A hinged dome covers the flame of an oil lamp. It must stay shut when the lamp is carried, yet open to a fingertip and click shut again. Design what holds it.

Datum: burner axis and the top of the burner's deck, which is 0.6 mm thick. At the front, a tab of the dome hangs through the deck. It is 0.5 mm thick with its outer face at radius 27, and ends 7.5 mm below the datum. It has a window 7.8 mm wide, from 1.6 to 6.1 mm below. The hinge is 55 mm away at the back, so the tab moves almost straight up and down. The deck offers two 2.2 mm holes at radius 21.7, 6 mm apart across the radius, and there is free space beneath it outside radius 18.4.

Expect heat, kerosene and soot, and an opening every time the wick is trimmed. One per lamp, 50,000 a year.

There are only a few millimetres between the holes and the tab, so the spring has to be thin. I use a bent leaf of hard 301 stainless strip, 7 × 0.2 mm, which needs no plating against kerosene and soot.

Its nose reaches radius 26.9 and snaps into the window. The flanks set the feel. The upper one leans 17 degrees, so the tab pushes it back easily when shutting. The lower one leans 31 degrees, so opening takes more. The window's lower edge keeps the nose pressed back by about 0.3 mm, so the dome does not rattle.

To let the tab pass, the nose gives 0.6 mm. The tab is curved and the nose is flat, so they meet at the nose's corners, where the tab's inner face is at radius 26.3. A nose that reached radius 27.1 would have to give 0.8 mm. That is too much for so short a leaf: I estimate 0.7 % strain, and full hard 301 yields at about 0.5 %, so the leaf would take a set. At 0.6 mm the strain is about 0.5 %, still near enough to the steel's limit to need a cycling test. Bends have a 1.2 mm mean radius, over four thicknesses. The foot is 12 mm wide and takes two rivets, so the nose stays square to the window.

CAD program (OpenSCAD, mm):

```openscad
/* Catch. Drawn free: the lower edge of the dome's window presses its nose back by about 0.3.

The origin is midway between the rivet holes, at half the strip's thickness: 21.7 from the burner axis
and 0.7 below the top of the deck. X points away from the burner axis, Z up.
*/

$fn = 96;

FIT = 0.2;  // play of the rivets in their holes
CATCH_W = 7;
CATCH_T = 0.2;
CATCH_TIP = 2;
CATCH_PATH = [[5.7, -73, 1.2], [3.4, -48, 1.2]];  // a nose with a lead-in of 17 and a back of 31 degrees
// the end under the deck, with two rivets side by side; it stops 0.1 short of the bend
FOOT_L = 5.6;
FOOT_W = 12;
FOOT_CORNER = 1;
RIVET_D = 2;
RIVET_Y = [-3, 3];

// Centre line as [x, z, heading]: the points of each bend, then the tip
function bends(x, z, way, i = 0) =
    i == len(CATCH_PATH)
        ? [[x + CATCH_TIP * cos(way), z + CATCH_TIP * sin(way), way]]
        : let (
            straight = CATCH_PATH[i][0],
            angle = CATCH_PATH[i][1],
            radius = CATCH_PATH[i][2],
            cx = x + straight * cos(way) + radius * sin(way),
            cz = z + straight * sin(way) - radius * cos(way),
            steps = ceil($fn * abs(angle) / 360),
            bend = [
                for (k = [0 : steps])
                    let (heading = way + angle * k / steps)
                    [cx - radius * sin(heading), cz + radius * cos(heading), heading]
            ],
            end = bend[steps]
        )
        concat(bend, bends(end[0], end[1], end[2], i + 1));

stations = concat([[-FOOT_L / 2, 0, 0]], bends(-FOOT_L / 2, 0, 0));

// Points of the strip's face at this distance from the centre line.
function side(offset) =
    [for (s = stations) [s[0] - offset * sin(s[2]), s[1] + offset * cos(s[2])]];

module strip() {
    upper = side(CATCH_T / 2);
    lower = side(-CATCH_T / 2);
    rotate([90, 0, 0])
        linear_extrude(CATCH_W, center = true)
            polygon(concat(upper, [for (i = [len(lower) - 1 : -1 : 0]) lower[i]]));
}

module foot() {
    linear_extrude(CATCH_T, center = true)
        offset(r = FOOT_CORNER)
            offset(delta = -FOOT_CORNER)
                square([FOOT_L, FOOT_W], center = true);
}

module rivet_holes() {
    for (y = RIVET_Y)
        translate([0, y, 0])
            cylinder(d = RIVET_D + FIT, h = 2 * CATCH_T, center = true);
}

difference() {
    union() {
        strip();
        foot();
    }
    rivet_holes();
}
```
